- Closes the top of a driverless truck's tower, under its sensor head.
- Datum: x forward from the fork heel, y from the middle, z up from the floor.
- Two mast plates support it, level at z = 1,826. The head stands on it, held by M5 screws from below at (112, ±190) and (190, ±110).
- From x = 201 forward it must fall at 22 degrees, in line with the head and the covers.
- Side covers and a door below end flush with it: rear x = 88.5, sides y = ±294, front corners (277, ±294), (282, ±280) and (372, ±187).
- The lift motor stands up through it, 80 mm square about x = 137, with cables out to y = ±68.
- A scanner also passes through, 60 mm wide, from x = 249 to 343.
- Keeps dust off the electrics; 150 a year.

The mast plates carry the head's weight straight through the sheet, so the roof needs little strength of its own. It is 2 mm DC01, laser-cut, folded and powder-coated, with no tooling at this volume.

A single 22 degree bend at x = 201 joins the level rear to the sloping front. The level part lies on the mast plates and is clamped under the head by the head's own four screws, through 5.5 mm holes. It needs no others.

The motor's opening is 152 mm wide and runs from the rear edge to x = 188. That leaves 11 mm in front of the motor and 8 mm beside the outermost cables. The scanner's window clears its body by 1 mm at the sides and rear, and by slightly more in front, to keep the gap for dust small.

The outline follows the covers and the door.

CAD program (OpenSCAD, mm):

```openscad
// Roof.

$fn = 96;

REAR = 88;
SLOPE = 22;  // of roof, head and covers
RISE = tan(SLOPE);
UPPER_X = 372;
UPPER_FRONT_Y = 187;
UPPER_Y = 294;
UPPER_CORNER = [[282, 280], [278, 291]];
ROOF_Z = 1828;
ROOF_X = 201;  // the roof is level up to ROOF_X
COVER_T = 1.5;
PANEL_T = 2;
COVER_R = 2;
INNER = REAR + PANEL_T;  // rear face of the frame
MAST_W = 90;
MAST_FRONT = INNER + MAST_W;
CAP_Y = 80;
NAV_X = 303;
NAV_W = 60;
NAV_BACK = 54;
NAV_NOSE = 40;
FREE_5 = 5.5;  // clearance hole, ISO 273
SIDES = [1, -1];
SIDE_X = INNER - COVER_T;
HEAD_SCREWS = [[112, 190], [190, 110]];
eps = 0.1;

function roof_z(x) = ROOF_Z - max(x - ROOF_X, 0) * RISE;

// Points of the bend between the level and the sloping sheet.
function bend(radius, from, to, steps = 12) =
    let (outer = COVER_R + PANEL_T,
         centre = [ROOF_X - outer * tan(SLOPE / 2), ROOF_Z - outer])
    [for (i = [0:steps])
        let (a = from + (to - from) * i / steps)
        centre + radius * [sin(a), cos(a)]];

module window(u0, u1, v0, v1, radius) {
    offset(r = radius) offset(delta = -radius)
        translate([u0, v0]) square([u1 - u0, v1 - v0]);
}

// Side view of the bent sheet, x to the front and y up.
module profile() {
    front = [UPPER_X, roof_z(UPPER_X)];
    polygon(concat(
        [[SIDE_X, ROOF_Z]],
        bend(COVER_R + PANEL_T, 0, SLOPE),
        [front, front - PANEL_T * [sin(SLOPE), cos(SLOPE)]],
        bend(COVER_R, SLOPE, 0),
        [[SIDE_X, ROOF_Z - PANEL_T]]
    ));
}

// Cuts an outline through the sheet, square to the slope.
module through_slope() {
    translate([0, 0, ROOF_Z + ROOF_X * RISE])
        rotate([0, SLOPE, 0])
            translate([0, 0, -PANEL_T - eps])
                linear_extrude(PANEL_T + 2 * eps) children();
}

// What falls off the front corner on +y, in plan.
module corner_waste() {
    corner = UPPER_CORNER[0];
    front = corner + 1.1 * ([UPPER_X, UPPER_FRONT_Y] - corner);
    side = corner + 1.1 * ([UPPER_CORNER[1][0] - 1, UPPER_Y] - corner);
    polygon([front, [front[0], side[1]], side, corner]);
}

difference() {
    rotate([90, 0, 0])
        linear_extrude(2 * UPPER_Y, center = true) profile();

    through_slope()
        for (s = SIDES)
            scale([1 / cos(SLOPE), s]) corner_waste();

    through_slope()
        window((NAV_X - NAV_BACK - 1) / cos(SLOPE), (NAV_X + NAV_NOSE + 2) / cos(SLOPE),
               -NAV_W / 2 - 1, NAV_W / 2 + 1, 3);

    // the lift motor and the head's cables
    translate([0, 0, ROOF_Z - PANEL_T - eps])
        linear_extrude(PANEL_T + 2 * eps)
            window(REAR - 10, MAST_FRONT + 8, -CAP_Y + 4, CAP_Y - 4, 5);

    for (p = HEAD_SCREWS, s = SIDES)
        translate([p[0], s * p[1], ROOF_Z - PANEL_T - eps])
            cylinder(d = FREE_5, h = PANEL_T + 2 * eps);
}
```
